Crews change a drone's propellers by hand, so each propeller has its own nut. This part is that nut, and the streamlined tip in front.

1. Motor: an M5 x 0.8 right-hand stud, 10 mm long, standing on a flat shoulder 12.5 mm across.
2. Propeller: a glass-filled nylon hub, 15 mm across and 8 mm high, moulded round this part. It must not turn or slide on it, and must not be clamped against the shoulder.
3. The rotor turns anticlockwise, seen from ahead, at up to 10,000 rpm. Torque is up to 0.19 N m and thrust 9.3 N.
4. It must not work loose in flight, and needs no tool.
5. It should be light, and stand dust and dew.
6. Yearly need: 4,000.

Seen from ahead, the blades' drag pushes clockwise, which tightens a right-hand nut. I add no locking part, so friction must hold the nut when the motor slows. The shape is round throughout, so I turn it from aluminium 6061-T6 bar, which is light and doesn't rust.

The shank is 7.5 mm across and 8.2 mm long, 0.2 mm longer than the hub. Metal therefore seats on the motor's shoulder, and the nylon stays free. A groove 2 mm wide and 6.7 mm across locks the hub lengthwise. The turned shank is then knurled, to take the torque.

The thread is 11.5 mm deep, so the 10 mm stud never bottoms. Under the groove 0.85 mm of wall remains. A torque of 0.19 N m tightens the nut to about 0.19 / (0.2 x 0.005) = 190 N, which is 12 MPa there.

Ahead of the hub, a 10 mm head tapers over 14 mm to a round tip of 2.2 mm radius. It is smooth for the fingers and the air.

The part in FreeCAD (millimetres):

```python
"""Spinner. The propeller's own nut, z = 0 on the hub: the blades' drag runs it tight on the motor's stud."""

import math

import FreeCAD as App
import Part
from FreeCAD import Vector

STUD_D = 5
STUD_PITCH = 0.8
HUB_H = 8
SPINNER_D, SPINNER_H, SPINNER_TIP, SPINNER_TAPPED, SPINNER_DRILLED = 10, 14, 2.2, 11.5, 13.5
SHANK_D, SHANK_L, SHANK_EDGE, GROOVE_D, GROOVE_W = 7.5, HUB_H + 0.2, 0.2, 6.7, 2


def spinner_arc():
    """The flank's ends and radius: it leaves the base upright and meets the round tip without a crease."""
    r, straight = SPINNER_D / 2, 2
    rise, fall = SPINNER_H - SPINNER_TIP - straight, r
    radius = (rise ** 2 + fall ** 2 - SPINNER_TIP ** 2) / (2 * (fall - SPINNER_TIP))
    reach = radius / (radius - SPINNER_TIP)
    return Vector(r, 0, straight), Vector(r - radius + (radius - r) * reach, 0, straight + rise * reach), radius


def outward_arc(start, end, radius):
    """An arc in the XZ plane that bulges away from the axis on its way up."""
    chord = end - start
    sagitta = radius - math.sqrt(radius ** 2 - (chord.Length / 2) ** 2)
    outward = Vector(0, 1, 0).cross(chord).normalize()
    return Part.Arc(start, (start + end) * 0.5 + outward * sagitta, end).toShape()


def spinner_body():
    start, end, radius = spinner_arc()
    shank, groove, low, high = SHANK_D / 2, GROOVE_D / 2, -(HUB_H + GROOVE_W) / 2, -(HUB_H - GROOVE_W) / 2
    top = Vector(0, 0, SPINNER_H)
    points = [(0, -SHANK_L), (shank - SHANK_EDGE, -SHANK_L), (shank, SHANK_EDGE - SHANK_L), (shank, low), (groove, low), (groove, high), (shank, high),
              (shank, 0), (SPINNER_D / 2, 0)]
    outline = Part.makePolygon([top] + [Vector(x, 0, z) for x, z in points] + [start])
    flank = outward_arc(start, end, radius)
    tip = outward_arc(end, top, SPINNER_TIP)
    profile = Part.Face(Part.Wire(outline.Edges + [flank, tip]))
    return profile.revolve(Vector(0, 0, 0), Vector(0, 0, 1), 360)


foot = Vector(0, 0, -SHANK_L)
spinner = spinner_body()
spinner = spinner.cut(Part.makeCylinder(STUD_D / 2, SPINNER_TAPPED, foot))
spinner = spinner.cut(Part.makeCylinder((STUD_D - STUD_PITCH) / 2, SPINNER_DRILLED, foot))

result = spinner
Part.show(result)
```
